We need the ledges on which a transport robot's battery and its electronics tray slide in. There are two at each end of the frame, 600 a year in all.

- The bay is 312 mm wide between steel side walls, to which the ledges are welded. Their top lies 80 mm above the floor.
- Battery: 25 kg, 308 mm wide, 406 mm long, pushed in and out by hand.
- Tray: 306 mm wide, about 6 kg. One M4 screw per side holds it, 16 mm from the wall and 13 mm from the cross sill at the bay's mouth.
- Cross plates of the frame end 75 mm above the floor, directly underneath.
- Lengthwise there are at least 378 mm between sill and bulkhead.

Left and right, front and rear should not need different pieces.

Only 5 mm of height is free above the cross plates, so a flat bar is the natural shape. I saw it from 30 x 4 mm mild steel, 330 mm long, and weld it to the wall by its edge. It leaves 1 mm above the plates.

Half the battery's weight is 123 N. Even at the bar's free edge it gives 123 x 30 = 3.7 N m over 330 mm of length, about 4 MPa. Width is set by support instead: the battery overlaps each bar by 28 mm, so its 2 mm of side play cannot drop it.

The tray's M4 screw goes into a tapped hole 16 mm from the wall edge and 11 mm from the end. Four millimetres of steel give it more than five threads. I tap both ends alike, which lets one piece serve all four places. The battery's rails simply leave their holes empty.

The part in build123d (millimetres):

```python
"""Rail."""

from functools import cache
from build123d import *

BAY_X = 156
RAIL_Y = 418
RAIL_L = 330
RAIL_W = 30
RAIL_T = 4
POWER_TRAY_SCREWS = [(s * 140, -572) for s in (1, -1)]
SIDES = (1, -1)


def cylinder(d, z0, z1, points=((0, 0),), mode=Mode.ADD):
    """Cylinders along z in the open part."""
    with Locations(*[(x, y, (z0 + z1) / 2) for x, y in points]):
        Cylinder(d / 2, abs(z1 - z0), mode=mode)


def bore(d, z0, z1, points=((0, 0),)):
    cylinder(d, z0, z1, points, Mode.SUBTRACT)


RAIL_TAPS = [(BAY_X - POWER_TRAY_SCREWS[0][0], s * (POWER_TRAY_SCREWS[0][1] + RAIL_Y)) for s in SIDES]


@cache
def make_rail():
    """Carries the battery or the power tray; tapped alike at both ends, so that it serves all four places."""
    with BuildPart() as rail:
        Box(RAIL_W, RAIL_L, RAIL_T, align=(Align.MIN, Align.CENTER, Align.MIN))
        bore(4, 0, RAIL_T, RAIL_TAPS)
    return rail.part


result = make_rail()
```
